- The part carries the tyre of a robot's drive wheel and bolts to its gear motor.
- Datum: wheel axis and the tyre's mid-plane.
- Gear motor: output face 60 mm across, 1 mm inboard of mid-plane, with a 22 mm pilot 13 mm long and six M8 threads on a 44 mm circle.
- Tyre: polyurethane, moulded on, 150 mm outside and 48 mm wide. It must not slip or peel.
- Inboard: a fixed plate 31 mm from mid-plane. Screw heads on an 84 mm circle stand 6 mm out of it and reach 94 mm across.
- Outboard: nothing may pass the robot's side, 37 mm from mid-plane.
- Loads: 2.3 kN on the wheel, 99 N m peak torque in both directions.
- Wet spots and dust on the floor.
- Quantity: 600 a year.

Torque has to pass from six screws to a rubber-like tyre, and the second joint is the doubtful one. I don't want to rely on the bond alone. The rim, 124 mm across, has a raised rib of 135 mm with twelve 8 mm holes, 7 mm deep, which the tyre fills as it is moulded. At 99 N m the pegs carry about 130 N each, or 2.6 N/mm² in shear. The rib also keeps the tyre from walking sideways.

The body is turned from 6061-T6, which resists the wet floor without a coating. A 12 mm web seats on the output face and is centred by the pilot. Its outer face lies 14 mm inside the rim, so the M8 heads stay 6 mm below the rim's edge.

Inboard the hub is hollowed to 104 mm. That clears the ring of screw heads by 5 mm all round, and the rim's edge still runs 6 mm from the fixed plate.

The part in CadQuery (millimetres):

```python
"""Wheel hub."""

import cadquery as cq

WHEEL_W = 50
HUB_D = 124
HUB_RIB, HUB_RIB_W, TYRE_KEYS, TYRE_KEY_D, TYRE_KEY_DEEP = 135, 38, 12, 8, 7  # rib and holes key the tyre
HUB_DISH, HUB_WEB, HUB_PILOT, HUB_SCREW_R, HUB_HOLLOW, HUB_STEP = 14, 12, 22, 22, 104, (96, 88)
OUTPUT_D = 60
EDGE_BREAK = 0.4  # on cut edges that a hand can meet
CLEAR = {3: 3.4, 4: 4.5, 5: 5.5, 6: 6.6, 8: 9, 10: 11}


def turned(*corners):
    """Turned piece from the (diameter, z) or (diameter, z, chamfer) corners of its half section."""
    points = [cq.Vector(c[0] / 2, c[1]) for c in corners]
    outline = []
    for i, (corner, point) in enumerate(zip(corners, points)):
        if len(corner) > 2:
            for neighbour in (points[i - 1], points[(i + 1) % len(points)]):
                outline.append(point + (neighbour - point).normalized() * corner[2])
        else:
            outline.append(point)
    return cq.Workplane("XZ").polyline([(p.x, p.y) for p in outline]).close().revolve(360, (0, 0, 0), (0, 1, 0))


HUB_FACE = WHEEL_W / 2 - HUB_DISH
HUB_BACK = HUB_FACE - HUB_WEB
TYRE_SEAT = [(HUB_D, -HUB_RIB_W / 2 - 1), (HUB_RIB, -HUB_RIB_W / 2), (HUB_RIB, HUB_RIB_W / 2), (HUB_D, HUB_RIB_W / 2 + 1)]


h = WHEEL_W / 2
hub = turned((HUB_PILOT, HUB_BACK, 0.5), (OUTPUT_D + 10, HUB_BACK), (HUB_HOLLOW, -h + 9), (HUB_HOLLOW, -h, 0.5), (HUB_D, -h, 0.5), *TYRE_SEAT, (HUB_D, h, 0.5),
             (HUB_D - 12, h, 0.5), (HUB_D - 12, h - 4), (HUB_STEP[0], h - 4, EDGE_BREAK), (HUB_STEP[0], h - 7), (HUB_STEP[1], h - 7), (OUTPUT_D + 2, HUB_FACE), (HUB_PILOT, HUB_FACE, 0.5))

screws = cq.Workplane("XY").polarArray(HUB_SCREW_R, 0, 360, 6).circle(CLEAR[8] / 2).extrude(h, both=True)
hub = hub.cut(screws)

# Drilled holes in the hub's rib; the tyre fills them, and these pegs carry the torque.
peg = (
    turned((0, -TYRE_KEY_DEEP - 0.3 * TYRE_KEY_D), (TYRE_KEY_D, -TYRE_KEY_DEEP), (TYRE_KEY_D, 1), (0, 1))
    .rotate((0, 0, 0), (0, 1, 0), 90)
    .translate((HUB_RIB / 2, 0, 0))
)
for k in range(TYRE_KEYS):
    hub = hub.cut(peg.rotate((0, 0, 0), (0, 0, 1), 360 * k / TYRE_KEYS))

result = hub
```
